One phase of a servo motor enters through a plug and feeds two groups of coils. This conductor links them. Datum: the shaft's axis and the channel floor of a moulded carrier; angles run counterclockwise from +X, seen from the shaft's drive end.

- Coil wires, 1.4 mm, come through the carrier at radius 53, at 30° and 210°, and are brazed.
- The carrier's channel there runs from radius 50.75 to 55.25 and is 3 mm deep. Its outer wall, and those beyond it, are open from y = −13.55 to −3.45 on the tab's side, as far out as the tab.
- Other phases lie at radius 59 from −92° to 176°, and at radius 65 from −32° to 165°.
- The plug grips a flat tab 9.5 × 1.2 mm, square to the carrier, centred at x = −69.75, y = −8.5. The tab must reach 57 to 60 mm behind the channel floor.
- Current: 16 A continuous, 53 A for 2 s, shared equally by the two groups.
- 3,000 a year, at up to 145 °C.

The plug fixes a 1.2 mm tab, so the whole conductor is cut from 1.2 mm copper sheet and bent once. Laser cutting needs no die at this volume. Tin keeps the contact face bright.

The arc is 4 mm wide at mean radius 53, with 0.25 mm free on each side of its channel. It runs from 28° to 212° through 180°, because that way it passes the tab; the other way round would be longer. Each branch carries 8 A / 4.8 mm² = 1.7 A/mm². Beside a 1.7 mm wire hole the section falls to 2.76 mm², still only 2.9 A/mm².

A foot as wide as the tab leaves the arc at about 189°, where neither neighbouring phase has a bar to cross. It bends up with an inside radius of 1.2 mm. The tab ends at 58.5 mm with 1 mm chamfered corners to enter the plug.

The part in CadQuery (millimetres):

```python
"""Phase bar U."""

import math
import cadquery as cq

BAR_W, BAR_T, BAR_PITCH, BAR_HOLE, BAR_END = 4, 1.2, 6, 1.7, 2  # each bar runs BAR_END degrees past its last hole
BAR_R = {name: 47 + BAR_PITCH * k for k, name in enumerate(("star", "U", "V", "W"))}
BAR_TAILS = {"star": (-120, -60, 0, 60, 120, 180), "U": (30, 210), "V": (-90, 90), "W": (-30, 150)}  # the teeth whose coils end on it
TERMINAL_W = 9.5
TERMINAL_L = 58.5
TERMINAL_CHAMFER = 1
TERMINAL_Y = {"U": -8.5, "V": 4, "W": 16.5}
TOWER_X = -69.75


def polar(r, degrees):
    return r * math.cos(math.radians(degrees)), r * math.sin(math.radians(degrees))


def bar_foot(phase, end=TOWER_X + 1.5 * BAR_T):
    """The strip from a phase's ring out to the bend of its tab."""
    ring = cq.Workplane("XY").circle(BAR_R[phase] - BAR_W / 2).extrude(-BAR_T)
    return (
        cq.Workplane("XY")
        .center(end / 2, TERMINAL_Y[phase])
        .rect(-end, TERMINAL_W)
        .extrude(-BAR_T)
        .cut(ring)
    )


def flat_bar(name):
    """What lies flat in the carrier: an arc with a hole for each coil's end, and a phase's foot."""
    r, tails = BAR_R[name], BAR_TAILS[name]
    angles = [tails[0] - BAR_END, tails[-1] + BAR_END]
    if name in TERMINAL_Y:
        angles.append(180 - math.degrees(math.asin(TERMINAL_Y[name] / r)))
    first, last = min(angles), max(angles)
    middle = (first + last) / 2
    inner, outer = r - BAR_W / 2, r + BAR_W / 2
    flat = (
        cq.Workplane("XY")
        .moveTo(*polar(inner, first))
        .lineTo(*polar(outer, first))
        .threePointArc(polar(outer, middle), polar(outer, last))
        .lineTo(*polar(inner, last))
        .threePointArc(polar(inner, middle), polar(inner, first))
        .close()
        .extrude(-BAR_T)
    )
    if name in TERMINAL_Y:
        flat = flat.union(bar_foot(name))
    holes = (
        cq.Workplane("XY")
        .pushPoints([polar(r, a) for a in tails])
        .circle(BAR_HOLE / 2)
        .extrude(-BAR_T)
    )
    return flat.cut(holes)


phase = "U"

t, outer = BAR_T, TOWER_X - BAR_T / 2

# the tab, bent down from the foot
tab = (
    cq.Workplane("XZ", origin=(0, TERMINAL_Y[phase], 0))
    .moveTo(outer, -TERMINAL_L)
    .lineTo(outer, -2 * t)
    .tangentArcPoint((outer + 2 * t, 0), relative=False)
    .lineTo(outer + 3 * t, 0)
    .lineTo(outer + 3 * t, -t)
    .lineTo(outer + 2 * t, -t)
    .tangentArcPoint((outer + t, -2 * t), relative=False)
    .lineTo(outer + t, -TERMINAL_L)
    .close()
    .extrude(TERMINAL_W / 2, both=True)
    .faces("<Z")
    .edges("|X")
    .chamfer(TERMINAL_CHAMFER)
)

result = flat_bar(phase).union(tab)
```
